In a screw feeder a sliding block takes one M3 pan head screw at a time from a rail and carries it 15 mm sideways. On the way the screw must be let go so that it falls. Your part holds the screw by its head and then withdraws.

Distances count back from the block's face, which passes the rail. The part slides in a groove in the block's top, 10.24 mm wide, 3 mm deep and 22 mm long, and may not stand above it. The screw (shank 3 mm, head 5.5 mm) hangs 3.2 mm behind the face and enters from the front, out of a 3.3 mm slot. A hardened 4 mm m6 pin, 10.5 mm behind the face, follows a slanted slot that pulls the part back 7 mm over the 15 mm. This slot is in a fixed cover, 3 mm thick and 0.1 mm above the block. A second slot in the cover, 6 mm wide, keeps the screw's head from going back with the part. An air cylinder pushes the block with up to 120 N. Runs dry, about 24 times a minute, all shift. 400 a year.

A fork does this: the head rests on two prongs, and when they withdraw the screw drops. Steel heads slide on it thousands of times a shift without oil, so it is O1 tool steel, milled soft, hardened, then ground on its faces.

The slot is 3.3 mm, like the rail's, and carries the head on 1.1 mm per side. Its mouth flares to 4.5 mm so that a screw slightly off line still enters. After 7 mm of travel the tips stand 1 mm behind the head's rear edge, more than the 0.25 mm by which the cover lets the head follow, so it falls free.

The fork is 14 mm long; drawn back it ends at 21 mm, inside the 22 mm groove. At 10 mm wide it has 0.12 mm of play per side. If it jams, the slanted slot can pull with 120 x 15 / 7 = 257 N. The weakest place is the 1.5 mm of steel behind the pin: it shears on 2 x 1.5 x 3 = 9 mm², so 29 MPa on average. The cover loads the pin 3.1 mm above the part's middle, so the top edge bears more: 29 x (1 + 6 x 3.1 / 3), about 210 MPa, which is still little for hardened steel.

The hole is honed after hardening to 3.996 to 4.000 mm, for a press fit; the program draws the middle, 3.998 mm. An m6 pin is 0.004 to 0.012 mm over size, so the two overlap by 0.004 to 0.016 mm, and the 1.5 mm wall stands all the time at up to 210000 x 0.016 / (2 x 4) x (1 + (4 / 7)²) = 560 MPa. A hole reamed 0.015 mm under size would be too tight: the overlap would reach 0.027 mm and the wall 940 MPa, where hard O1 can crack from a small flaw.

CAD program (build123d, mm):

```python
"""Gate. The block's face is at y = 105, and back is toward smaller y; x = 0 is the part's middle, z = 0 its underside."""

import math
from collections import namedtuple
from build123d import *

RAIL_GAP = 3.3
G18 = 9.73
G18_PITCH = 0.907
SLIDER_FACE = 105
DROP_Y = SLIDER_FACE - 3.2  # where the screw hangs in the gate
GATE_W, GATE_L, GATE_T, GATE_PIN, GATE_PIN_Y, GATE_FLARE = 10, 14, 3, 4, 94.5, 0.6
GATE_PRESS, LEAD_IN = 0.002, 0.3  # under the pin's 4, the middle of 3.996 to 4.000; the chamfer at the mouth of a reamed hole
UP = (0, 0, 1)
DOWN = (0, 0, -1)
RIGHT = (1, 0, 0)
BACK = (0, 1, 0)
PITCH = {2: 0.4, 2.5: 0.45, 3: 0.5, 4: 0.7, 5: 0.8, 6: 1, 12: 1.5, G18: G18_PITCH}
TAP_DRILL = {2: 1.6, 2.5: 2.05, 3: 2.5, 4: 3.3, 5: 4.2, 6: 5, 12: 10.5, G18: 8.8}
SINK_D = 8.7  # countersink for a screw M3; this part has none
Bore = namedtuple("Bore", "kind d at along depth blind lead", defaults=[False, LEAD_IN])  # kind: drill, flat, ream, seat (flat and reamed), tap, or sink (for a countersunk screw M3)


def at(point, z=UP, x=None):
    """A place with its z and x axes."""
    return Location(Plane(tuple(point), x_dir=tuple(x or (BACK if abs(Vector(z).X) > 0.9 else RIGHT)), z_dir=tuple(z)))


def outline(points, plane=Plane.XY):
    with BuildSketch(plane) as sketch:
        with BuildLine():
            Polyline(*points, close=True)
        make_face()
    return sketch.sketch


def turned(profile, place=Location(), mode=Mode.ADD):
    """Revolves a closed profile of (radius, z)."""
    frame = Plane(place)
    revolve(outline(profile, Plane(frame.origin, x_dir=frame.x_dir, z_dir=-frame.y_dir)), Axis(frame.origin, frame.z_dir), mode=mode)


def drilled_depth(hole):
    """A blind hole is drilled three pitches past its thread, or 1 past the reamer."""
    return hole.depth + hole.blind * {"tap": 3 * PITCH.get(hole.d, 1), "ream": 1}.get(hole.kind, 0)


def drill_size(hole):
    return TAP_DRILL[hole.d] if hole.kind == "tap" else round(hole.d - 0.2, 1) if hole.kind in ("ream", "seat") else hole.d


def mouth_size(hole):
    return {"sink": SINK_D, "ream": hole.d + 2 * hole.lead, "seat": hole.d + 2 * hole.lead}.get(hole.kind, hole.d)


def bore(holes):
    """Cuts a table of holes; blind ones end in the drill's point."""
    for hole in holes:
        r, core, deep = hole.d / 2, drill_size(hole) / 2, drilled_depth(hole)
        point = [(core, hole.depth), (core, deep)] * (deep > hole.depth) + [(0, deep + core * 0.6)] if hole.blind and hole.kind not in ("flat", "seat") else [(0, hole.depth)]
        wide = mouth_size(hole) / 2
        mouth = [(wide, 0), (r, wide - r)] if wide > r else [(r, 0)]
        turned([(0, 0), *mouth, (r, hole.depth), *point], at(hole.at, hole.along), Mode.SUBTRACT)


def through(kind, d, places, thickness):
    return [Bore(kind, d, (x, y, thickness), DOWN, thickness) for x, y in places]


def fork_slot(width):
    """Open toward the rail; the screw hangs in its round end."""
    with Locations((0, DROP_Y + 5)):
        SlotCenterToCenter(10, width, rotation=90, mode=Mode.SUBTRACT)


GATE_HOLES = through("ream", GATE_PIN - GATE_PRESS, [(0, GATE_PIN_Y)], GATE_T)  # reamed soft, honed to size after hardening
holes = GATE_HOLES

with BuildPart() as gate:
    with BuildSketch():
        with Locations((0, SLIDER_FACE - GATE_L / 2)):
            RectangleRounded(GATE_W, GATE_L, 0.5)
        fork_slot(RAIL_GAP)
        with Locations((0, SLIDER_FACE)):  # leads the screw's shank in
            Trapezoid(RAIL_GAP + 2 * GATE_FLARE, 2 * GATE_FLARE, math.degrees(math.atan(2)), rotation=180, align=(Align.CENTER, Align.MIN), mode=Mode.SUBTRACT)
    extrude(amount=GATE_T)
    bore(holes)

result = gate.part
```
